We need a part that ties the arm roots of a small quadcopter together between its two plates, and protects the wiring there. Take the aircraft's centre and the lower plate's top face as datum.

The plates are aluminium, 20 mm apart. Four arms, 20 mm square, lie on the diagonals and end 35 mm from the centre; each brings 5.2 N m of bending from its rotor. The lower plate is 1 mm thick and has a square hatch, 52 mm wide with 14 mm corners, turned 45°. A speed controller 38 mm square, turned the same way, must pass through it from below.

Three 1.5 mm wires leave each arm 5.9 mm to the right of its axis, looking outward from the centre, drop through the hatch and loop back up to the controller. They must not chafe or pull on their plugs. Two 1.2 mm coaxial cables cross from the nose side at z = 16.5. Quantity: 100 a year.

Two jobs share one place here: shear between the plates, and a safe edge for twelve motor wires. Printed PA12 does both in one piece, and it insulates.

Four upright webs stand between neighbouring arms, 33 mm from the centre. Each is 34 mm long and 1.4 mm thick in a 3 mm wide rim, which gives the glue a land on both plates. They are 19.9 mm high, so the arms and not the webs set the plates' distance. A 15 x 6 mm slot high in each web passes cables and air.

The 0.8 mm floor carries a liner 1.2 mm thick that covers the hatch's metal edge and ends 1 mm below the plate. It leaves 49.2 mm for the 38 mm controller. Under it hang four tongues, each in line with one arm's wires. The wires are tied there, and a wider foot keeps the tie from slipping off.

CAD program (CadQuery, mm):

```python
"""Hub core. Four webs tie the arms' roots together. Its floor lines the hatch's edge all round, and hangs a saddle under it for each arm's wires."""

import cadquery as cq

ARM = 20
ARM_WALL = 0.7
SLEEVE_D = 5
PLAY, PRINT_PLAY = 0.1, 0.2  # a side, at machined and at printed faces
SKIN = 0.8
LANE = (SLEEVE_D + ARM) / 4 - ARM_WALL / 2  # from an arm's axis to its wires, midway between the sleeves round its screws and its side wall
EDGE = 0.3
PLATE = 1
HATCH, HATCH_CORNER = 52, 14  # in the lower plate: the motors are plugged in through it, and the speed controller drops out
WEB_H = ARM - PLAY
WEB_FLANGE = 3
HUB_WEB_R, HUB_WEB_L, HUB_WEB_T, HUB_WAY, HUB_WAY_Z = 33, 34, 1.4, (15, 6), 15  # a web between each two arms, with a way for leads and air
LINER_T, LINER_DROP = 1.2, 1  # the core lines the hatch
LINER_R = HATCH / 2 - PRINT_PLAY - LINER_T
SADDLE_W, SADDLE_H, SADDLE_FOOT = 6, 9.5, 1.5  # a tongue that each arm's wires are tied to
ON_FLOOR = (True, True, False)


def shear_web(profile, thick=SKIN):
    """An I section that stands on z = 0: a thin web in a rim, with these corners along x."""
    web = cq.Workplane("XZ").polyline(profile).close().extrude(WEB_FLANGE / 2, both=True)
    pocket = (
        cq.Workplane("XZ", origin=(0, -thick / 2, 0))
        .polyline(profile)
        .close()
        .offset2D(-SKIN, "intersection")
        .extrude(WEB_FLANGE)
    )
    return web.cut(pocket).cut(pocket.mirror("XZ"))


def rounded_square(side, corner):
    return cq.Sketch().rect(side, side, angle=45).vertices().fillet(corner)


liner, half = HATCH - 2 * PRINT_PLAY, HUB_WEB_L / 2
way = cq.Workplane("XZ").center(0, HUB_WAY_Z).slot2D(*HUB_WAY).extrude(WEB_FLANGE, both=True)
web = (
    shear_web([(-half, 0), (half, 0), (half, WEB_H), (-half, WEB_H)], HUB_WEB_T)
    .cut(way)
    .rotate((0, 0, 0), (0, 0, 1), 90)
    .translate((HUB_WEB_R, 0, 0))
)

saddle = (
    cq.Workplane()
    .box(LINER_T, SADDLE_W, SADDLE_H, centered=ON_FLOOR)
    .union(cq.Workplane().box(LINER_T, SADDLE_W + 2 * SADDLE_FOOT, SADDLE_FOOT, centered=ON_FLOOR))  # a foot keeps the tie on
    .translate((LINER_R + LINER_T / 2, -LANE, -SADDLE_H))
)

across = 2 * HUB_WEB_R + WEB_FLANGE
square = cq.Workplane().box(across, across, SKIN, centered=ON_FLOOR)
core = (
    square.intersect(square.rotate((0, 0, 0), (0, 0, 1), 45))
    .union(
        cq.Workplane()
        .placeSketch(rounded_square(liner, HATCH_CORNER - PRINT_PLAY))
        .extrude(-PLATE - LINER_DROP)
    )
    .cut(
        cq.Workplane()
        .placeSketch(rounded_square(2 * LINER_R, HATCH_CORNER - PRINT_PLAY - LINER_T))
        .extrude(ARM, both=True)
    )
)
core = core.faces(">Z").edges().filter(lambda e: e.Center().Length < HUB_WEB_R).chamfer(EDGE)
for angle in (0, 90, 180, 270):
    core = core.union(saddle.rotate((0, 0, 0), (0, 0, 1), angle + 45))
    core = core.union(web.rotate((0, 0, 0), (0, 0, 1), angle))

result = core
```
